The housing of a 250 V, 10 A relay socket seats the relay, guides its 2.6 x 0.5 mm blades and keeps eleven screw terminals apart; 300,000 a year are needed, V-0 and fit for 100 °C. With x from the coil end, y from the centreline and z from the foot, the relay sits at z 29, its blades at x 28.75 (y ±6.6), 35.1, 41.4 and 45.5 (y 0 and ±6.6), and a module's at x 17 (y ±6.6). Screws with 5 mm heads, kept in but driven from above, reach z 22.5, 41 and 59.5 (x 74.15, 65.15 and 56.15, y 0 and ±9) and z 27.5 (x 6.25, y ±9), each in a 6 mm wide clamp that slides upright without turning; wires enter from both ends, M3 panel screws stand at x 38, y ±11.75, and a base 24.9 mm wide snaps in from below. The socket hangs on a 35 mm rail that crosses the foot between x 15.5 and 51. At the coil end a 13 mm wide latch tab passes out at the foot, below z 3.4, and two jumper blades enter at y ±3.2, z 25.7. A lever lies in both sides, above z 22.

Everything live has to go in from one side, so I make a hood that opens only toward the foot, and one core forms the whole hollow. It is injection moulded in V-0 polyamide with 30 % glass, with slides for the two sides, the stepped end and the coil end.

The hollow is almost 60 mm deep and has 0.5 degrees of draft. The side walls therefore thin from 1.4 mm at the top to about 0.9 mm at the rim, in a 27 mm body. Walls part the terminals at the stepped end, 0.8 mm thick at their lower edges and, with the draft, up to 1.6 mm at the caps; strips on them stop the clamps turning.

The caps over the screws are 1.3 mm thick with 4.2 mm holes: a 4 mm screwdriver passes, a 5 mm head does not. The deck is 2 mm thick, and its 0.7 x 2.9 mm blade slots flare toward the relay. The panel screws lie in grooves open to the sides, which keeps them clear of the contacts. Six windows take the base's catches.

CAD program (FreeCAD, mm):

```python
"""Housing."""

import FreeCAD as App
import Part
from FreeCAD import Vector
from math import radians, tan

LENGTH, WIDTH = 79, 27
SIDE = WIDTH / 2
DECK, TOWER = 29, 51
TIER_STEP, TIER_RISE = 9, 18.5
FACES = [LENGTH - tier * TIER_STEP for tier in range(3)]
TOPS = [24 + tier * TIER_RISE for tier in range(3)]
STEP, STEP_TOP = 2.5, 21.2
LIP_WIDTH, LIP_THICK = 16, 1.3
CHANNEL_PITCH, CHANNEL_WIDTH, CHANNEL_DEPTH, CHANNEL_ROUND = 9.3, 5.6, 1.1, 0.4
POLE_PITCH, COIL_CHANNEL = 9, 20
EDGE_ROUND = 0.2
DRAFT = 0.5
SLOPE = tan(radians(DRAFT))
TOWER_FOOT, TOWER_HEAD, TOP_FALL = 50.7, 51, 0.1  # draft of the tower's back and the tier tops
WALL, RIB, ROOF, CAP, PLAY = 1.2, 1, 2, 1.3, 0.1  # the roof is the deck's, the cap lies over the screws
CROSS_HOLE, CROSS_IN, CROSS_DOWN = 1.5, 1.25, 2.55
RECESS_START, RECESS_FLOOR, RECESS_DEPTH, RECESS_CHAMFER = 23, 22, 2.5, 1
PEG, PEG_AT = 2, (27.4, 27)
CLIP_HOLE, CLIP_DEPTH, CLIP_AT = 1.3, 1.3, [(31.1, 26.8), (31.1, 23.8)]
DETENT_AT, DETENT_LENGTH, DETENT = (45.5, 25.8), 3.1, [(0, 0), (0, 1.6), (-0.6, 0.7), (-0.6, 0.3)]
WINDOW_LENGTH, WINDOW_HEIGHT = 4, 2.4
WINDOW_SILLS = [(9.3, 1.8), (49, 5.3), (69.6, 1.8)]
FIXING_X, FIXING_PITCH, FIXING_HOLE, FIXING_HEAD, FIXING_SEAT, FOOT = 38, 23.5, 3.5, 5.7, 19, 5.3  # M3 panel screws
NOTCH_WIDTH, NOTCH_DEPTH, NOTCH_ROUND = 3.6, 2.5, 1
RAIL_RECESS, RAIL_FLOOR = 35.5, 3.5
RAIL_START = TOWER - RAIL_RECESS
ROWS, COIL_ROW, BLADE_PITCH = [35.1, 41.4, 45.5], 28.75, 6.6
MODULE_ROW, JUMPER_Y, JUMPER_Z = 17, 3.2, 25.7
SLOT, SLOT_FLARE = (0.7, 2.9), 8
LEAF = 0.38
BOW_RADIUS = 2 * LEAF
BOW_TOP = -9.5
CELL = (2.5, 3)  # pocket round the leaves
CELL_LEDGE, CELL_LEAD_IN = 0.9, 1
BAR = 1.21
FLOORS = [5.1, 8.7, 12.3]  # the three layers of bars lie on base, middle insert and upper insert
COIL_BRIDGE = (20.7, 23.4)
HEAD = 5
ACCESS_HOLE = 4.2
MOUTH_WIDTH, MOUTH_FLARE = 3.2, 15
CAGE_BACK = 2.3
CAGE_FRONT = 2.6
CAGE_TRAVEL = 3
TONGUE_DOWN, SCREW_IN = 11.5, 3.75  # from the top to the tongue's underside; from the channel's floor to the screw
POCKET_FRONT, POCKET_BACK, POCKET_WIDTH, GUIDE, GUIDE_DOWN = 2.65, 4.2, 6.2, 0.9, 14
PAD, PAD_DOWN, PAD_BACK, PAD_CORNER = 1.4, 4, 1, 2  # pads round the screw's head
SCREWS_X = [face - CHANNEL_DEPTH - SCREW_IN for face in FACES]
COIL_X = STEP + SCREW_IN
CEILING, PLATE, END_WALL, BARRIER = 16.5, 1, 1, 0.8
RIM_TOP = FLOORS[1] - PLATE
LANE_STARTS, LANE_TOPS = [31.5, 38.5, 44.1], [RIM_TOP, FLOORS[2] - PLATE, CEILING - 2 * PLAY]  # of the ribs beside each layer of bars
BARRIERS = [(33.1, WIDTH), (37.1, 20), (43.45, 20)]  # x and width of the wall before each row of contacts
CORING = [(4.5, 20, 0, 1.2), (19.4, 21.8, 0, 24.4), (19.4, 26.3, 0, 19.4), (26, 32, 0, 7.8), (31.1, 32.5, 0, 16.5), (47.9, 50.4, 0, 19.4)]
NOTCH_CORING, SIDE_CORING = (37.7, 39.1, 0, 15), [(21, 26.3, 0, 24.4), (47.9, 50.4, 0, 24.4)]
for side in (-1, 1):
    CORING += [(11.5, 14.6, side * 8.8, 6.8), (14, 21.8, side * 11.3, 1.8)]
    SIDE_CORING += [(26, 32.5, side * 11.3, 1.8), (41.9, 48, side * 10.8, 2.8)]
LATCH_WIDTH = 13
POLES = (-1, 0, 1)


def at(x, y, z, turn=0):
    """A place, turned about the vertical."""
    return App.Placement(Vector(x, y, z), App.Rotation(Vector(0, 0, 1), turn))


TERMINALS, BLADES, JUMPERS = [], [], []
for tier in range(3):
    for side in POLES:
        TERMINALS.append(at(SCREWS_X[tier], side * POLE_PITCH, TOPS[tier] - TONGUE_DOWN))
        BLADES.append(at(ROWS[tier], side * BLADE_PITCH, DECK, 180 if side > 0 else 0))  # bows away from the panel screws
for side in (-1, 1):
    outward = 0 if side > 0 else 180
    TERMINALS.append(at(COIL_X, side * POLE_PITCH, DECK - TONGUE_DOWN, 180))
    BLADES += [at(row, side * BLADE_PITCH, DECK, outward) for row in (COIL_ROW, MODULE_ROW)]
    JUMPERS.append(App.Placement(Vector(STEP, side * JUMPER_Y, JUMPER_Z), App.Rotation(Vector(0, 1, 0), -90)) * at(0, 0, 0, outward))
RECEPTACLES = BLADES + JUMPERS


def copies(shapes, places):
    """The shapes, repeated at each place."""
    return [shape.transformed(place.toMatrix()) for place in places for shape in shapes]


def block(outline, y, depth):
    """A block with this outline in x and z, that starts at y."""
    points = [Vector(x, y, z) for x, z in outline]
    return Part.Face(Part.makePolygon(points + points[:1])).extrude(Vector(0, depth, 0))


def frustum(size, height, taper):
    """A block that stands on z = 0 and narrows to this size."""
    spread = height * tan(radians(taper))
    x, y = size[0] / 2, size[1] / 2
    wedge = Part.makeWedge(-x - spread, 0, -y - spread, -y, -x, x + spread, height, y + spread, y, x)
    return wedge.rotated(Vector(0, 0, 0), Vector(1, 0, 0), 90)


def drafted(x0, x1, y, width, tip, root=0):
    """A rib, post or core that has these sizes at the height of its tip and widens toward its root."""
    place = App.Placement(Vector((x0 + x1) / 2, y, root), App.Rotation(Vector(1, 0, 0), 0 if tip > root else 180))
    return frustum((x1 - x0, width), abs(tip - root), DRAFT).transformed(place.toMatrix())


def inner_width(z):
    return 2 * POLE_PITCH + POCKET_WIDTH + 2 * (TOPS[2] - CAP - z) * SLOPE


def inner_end(z):
    return SCREWS_X[0] + POCKET_FRONT + (TOPS[0] - CAP - z) * SLOPE


def housing_body():
    """The stepped outside with its wire channels and jumper lip."""
    rail = [(RAIL_START, 0), (RAIL_START, RAIL_FLOOR), (TOWER, RAIL_FLOOR), (TOWER, 0)]
    stairs = [(FACES[0], 0), (FACES[0], TOPS[0] - TOP_FALL), (FACES[1], TOPS[0]), (FACES[1], TOPS[1] - TOP_FALL),
              (FACES[2], TOPS[1]), (FACES[2], TOPS[2]), (TOWER_HEAD, TOPS[2])]
    body = block([(0, 0), *rail, *stairs, (TOWER_FOOT, DECK), (STEP, DECK), (STEP, STEP_TOP), (0, STEP_TOP)], -SIDE, WIDTH)
    channels = [Part.makeBox(2 * CHANNEL_DEPTH, CHANNEL_WIDTH, TIER_RISE,
                             Vector(face - CHANNEL_DEPTH, side * CHANNEL_PITCH - CHANNEL_WIDTH / 2, top - TIER_RISE))
                for face, top in zip(FACES, TOPS) for side in POLES]
    channels += [Part.makeBox(2 * STEP, CHANNEL_WIDTH, COIL_CHANNEL,
                              Vector(-STEP, side * CHANNEL_PITCH - CHANNEL_WIDTH / 2, DECK - COIL_CHANNEL))
                 for side in (-1, 1)]
    body = body.cut(channels).removeSplitter()
    upright = [edge for edge in body.Edges if edge.BoundBox.ZLength > 1 and abs(edge.CenterOfMass.y) < SIDE - 1
               and round(edge.CenterOfMass.x, 2) in (0, *FACES)]
    body = body.makeFillet(CHANNEL_ROUND, upright)
    flanks = [edge for edge in body.Edges if abs(edge.CenterOfMass.y) > SIDE - 0.01]
    body = body.makeFillet(EDGE_ROUND, flanks)
    lip = Part.makeBox(STEP, LIP_WIDTH, LIP_THICK, Vector(0, -LIP_WIDTH / 2, DECK - LIP_THICK))
    return body.fuse(lip).removeSplitter()


def fixing_columns():
    """Round-backed columns about the two panel screws."""
    tip, root = FOOT / 2, FOOT / 2 + CEILING * SLOPE
    centre, outside = -FIXING_PITCH / 2, EDGE_ROUND / 2 - SIDE
    back = Part.makeCone(tip, root, CEILING, Vector(FIXING_X, centre, 0), Vector(0, 0, 1), 180)
    web = block([(FIXING_X - tip, 0), (FIXING_X + tip, 0), (FIXING_X + root, CEILING), (FIXING_X - root, CEILING)],
                outside, centre - outside)
    column = back.fuse(web).removeSplitter()
    return [column, column.rotated(Vector(FIXING_X, 0, 0), Vector(0, 0, 1), 180)]


def receptacle_cell():
    """Pocket that centres a receptacle under its slot, with a lead-in, and a ledge that holds its bow down"""
    bow, ledge, mouth = BOW_RADIUS + LEAF, BOW_TOP + 2 * PLAY, CEILING - DECK
    cell = drafted(-CELL[0] / 2, CELL[0] / 2, bow / 2, CELL[1] + bow, -ROOF, mouth)
    cell = cell.cut(drafted(-CELL[0], CELL[0], CELL[1] / 2 + bow, 2 * CELL_LEDGE, ledge, -ROOF))
    lead_in = frustum((CELL[0], CELL[1] + bow), CELL_LEAD_IN, MOUTH_FLARE).translated(Vector(0, bow / 2, mouth))
    return cell.fuse(lead_in).removeSplitter()


def chamber_walls(tier):
    """Walls between one tier's terminals, with strips that keep the cages from turning, and pads behind the cross holes"""
    x, top = SCREWS_X[tier], TOPS[tier]
    back, front, cap = x - POCKET_BACK - RIB, x + POCKET_FRONT + 1.5 * RIB, top - CAP
    walls = []
    for side in (-1, 1):
        walls.append(drafted(back, front, side * POLE_PITCH / 2, BARRIER, FLOORS[tier] + RIB, cap))
        walls.append(drafted(x + PAD_CORNER, front, side * (POLE_PITCH + PAD_CORNER + PAD / 2), PAD, top - PAD_DOWN, cap))
        for strip in ((back, x - CAGE_BACK + GUIDE), (x + CAGE_FRONT - GUIDE, front)):
            walls.append(drafted(*strip, side * POLE_PITCH / 2, POLE_PITCH - POCKET_WIDTH - 2 * PLAY, top - GUIDE_DOWN, cap))
    return walls


def housing_room():
    """The hollow, open toward the panel"""
    roof, front, head = DECK - ROOF, COIL_X - POCKET_FRONT, HEAD / 2 + 2 * PLAY
    bow = BOW_RADIUS + LEAF
    # a shaft for each tier and each coil terminal
    spaces = [drafted(x - POCKET_BACK, x + POCKET_FRONT, 0, 2 * POLE_PITCH + POCKET_WIDTH, top - CAP) for x, top in zip(SCREWS_X, TOPS)]
    spaces += [drafted(front, COIL_X + POCKET_BACK, side * POLE_PITCH, POCKET_WIDTH, DECK - CAP, CEILING) for side in (-1, 1)]
    # room for base and inserts
    spaces += [drafted(END_WALL, inner_end(RIM_TOP), 0, inner_width(RIM_TOP), RIM_TOP),
               drafted(front - (DECK - CAP - CEILING) * SLOPE, SCREWS_X[1] - POCKET_BACK, 0, inner_width(CEILING), CEILING),
               drafted(WALL, front, 0, 2 * CHANNEL_PITCH - CHANNEL_WIDTH - 2 * WALL, STEP_TOP - WALL)]
    room = spaces[0].multiFuse(spaces[1:]).removeSplitter()
    # pockets for the receptacles, and coring
    room = room.multiFuse(copies([receptacle_cell()], BLADES)).removeSplitter()
    for side in (-1, 1):
        room = room.multiFuse([
            drafted(STEP + ROOF, MODULE_ROW, side * JUMPER_Y, CELL[1], roof, CEILING),
            drafted(STEP - BOW_TOP - 5 * PLAY, COIL_BRIDGE[0], side * (JUMPER_Y + bow / 2), CELL[1] + bow, roof, CEILING),
        ]).removeSplitter()
    cores = [drafted(*core, roof, CEILING) for core in CORING]
    cores.append(drafted(*NOTCH_CORING, DECK - NOTCH_DEPTH - RIB / 2, CEILING))
    cores += [drafted(*core, RECESS_FLOOR - WALL, CEILING) for core in SIDE_CORING]
    room = room.multiFuse(cores).removeSplitter()
    # insulating walls: across, before each row; lengthwise, stepping down between the ribs of each layer
    ends = [*LANE_STARTS[1:], SCREWS_X[2] - POCKET_BACK - 3 * PLAY]
    walls = [drafted(x - BARRIER / 2, x + BARRIER / 2, 0, width, top + 2 * PLAY, roof)
             for (x, width), top in zip(BARRIERS, [RIM_TOP, *LANE_TOPS])]
    walls += [drafted(LANE_STARTS[0], end - 3 * PLAY, side * BLADE_PITCH / 2, BARRIER + 2 * (floor - FLOORS[0]) * SLOPE, floor + RIB, roof)
              for end, floor in zip(ends, FLOORS) for side in (-1, 1)]
    room = room.cut(walls).removeSplitter()
    room = room.cut([wall for tier in range(3) for wall in chamber_walls(tier)] + fixing_columns()).removeSplitter()
    # at each terminal a rib holds the bar down and two pads centre the screw's head
    holders = [drafted(-POCKET_BACK - RIB / 2, -head, 0, WALL, BAR + PLAY, TONGUE_DOWN - CAP)]
    holders += [drafted(-PAD_BACK, POCKET_FRONT + RIB / 2, side * (head + PAD / 2), PAD, TONGUE_DOWN - PAD_DOWN, TONGUE_DOWN - CAP)
                for side in (-1, 1)]
    room = room.cut(copies(holders, TERMINALS)).removeSplitter()
    access = Part.makeCylinder(ACCESS_HOLE / 2, CAP, Vector(0, 0, TONGUE_DOWN - CAP))
    return room.multiFuse(copies([access], TERMINALS)).removeSplitter()


def fixing_groove(across, z):
    """Groove for a panel screw, open to the near side, from z up to the deck."""
    x0, x1 = FIXING_X - across / 2, FIXING_X + across / 2
    centre, outside = -FIXING_PITCH / 2, FIXING_PITCH / 2 - WIDTH
    arc = Part.Arc(Vector(x1, centre, z), Vector(FIXING_X, centre + across / 2, z), Vector(x0, centre, z)).toShape()
    sides = Part.makePolygon([Vector(x0, centre, z), Vector(x0, outside, z), Vector(x1, outside, z), Vector(x1, centre, z)])
    return Part.Face(Part.Wire([arc, *sides.Edges])).extrude(Vector(0, 0, DECK - z))


def housing_side():
    """What is sunk into the near side: lever recess, screw groove, snap windows and cross holes."""
    floor, inward = RECESS_DEPTH - SIDE, Vector(0, 1, 0)
    recess = block([(RECESS_START, RECESS_FLOOR), (TOWER_FOOT, RECESS_FLOOR), (TOWER_FOOT, DECK), (RECESS_START - RECESS_CHAMFER, DECK),
                    (RECESS_START, DECK - RECESS_CHAMFER)], -SIDE, RECESS_DEPTH)
    peg = Part.makeCylinder(PEG / 2, RECESS_DEPTH, Vector(PEG_AT[0], -SIDE, PEG_AT[1]), inward)
    outline = [Vector(DETENT_AT[0] - DETENT_LENGTH / 2, floor + y, DETENT_AT[1] + z) for y, z in DETENT]
    detent = Part.Face(Part.makePolygon(outline + outline[:1])).extrude(Vector(DETENT_LENGTH, 0, 0))
    sunk = recess.cut(peg).cut(detent)
    holes = [Part.makeCylinder(CLIP_HOLE / 2, CLIP_DEPTH, Vector(x, floor, z), inward) for x, z in CLIP_AT]
    holes += [fixing_groove(across, z) for across, z in ((FIXING_HOLE, 0), (FIXING_HEAD, FIXING_SEAT))]
    depth = SIDE - CHANNEL_PITCH - CHANNEL_WIDTH / 2
    holes += [Part.makeBox(WINDOW_LENGTH, depth, WINDOW_HEIGHT, Vector(x - WINDOW_LENGTH / 2, -SIDE, z)) for x, z in WINDOW_SILLS]
    crossings = [(CROSS_IN, STEP_TOP - CROSS_DOWN), *[(face - CROSS_IN, top - CROSS_DOWN) for face, top in zip(FACES, TOPS)]]
    holes += [Part.makeCylinder(CROSS_HOLE / 2, depth, Vector(x, -SIDE, z), inward) for x, z in crossings]
    return sunk.multiFuse(holes).removeSplitter()


housing = housing_body().multiFuse(fixing_columns()).removeSplitter()
housing = housing.cut(housing_room())
tab_width, tab_height = LATCH_WIDTH + 4 * PLAY, RAIL_FLOOR + PLAY
housing = housing.cut(Part.makeBox(2 * STEP, tab_width, 2 * tab_height, Vector(-STEP, -tab_width / 2, -tab_height)))  # the latch's tab passes here
sunk = housing_side()
housing = housing.cut(sunk)
housing = housing.cut(sunk.mirror(Vector(0, 0, 0), Vector(0, 1, 0)))
notch = block([(FIXING_X + NOTCH_WIDTH / 2, DECK), (FIXING_X - NOTCH_WIDTH / 2, DECK), (FIXING_X, DECK - NOTCH_DEPTH)], -SIDE, WIDTH)
notch = notch.makeFillet(NOTCH_ROUND, [edge for edge in notch.Edges if edge.CenterOfMass.z < DECK - NOTCH_DEPTH + 0.01])
housing = housing.cut(notch)
# wire mouths, blade slots and jumper slots, all with a lead-in
inlet = App.Placement(Vector(SCREW_IN, 0, -CAGE_TRAVEL / 2), App.Rotation(Vector(0, 1, 0), -90))
housing = housing.cut(copies([frustum((CAGE_TRAVEL, MOUTH_WIDTH), WALL, MOUTH_FLARE)], [place * inlet for place in TERMINALS]))
down = App.Placement(Vector(0, 0, 0), App.Rotation(Vector(1, 0, 0), 180))
housing = housing.cut(copies([frustum(SLOT, ROOF, SLOT_FLARE)], [place * down for place in RECEPTACLES]))

result = housing.removeSplitter()
Part.show(result)
```
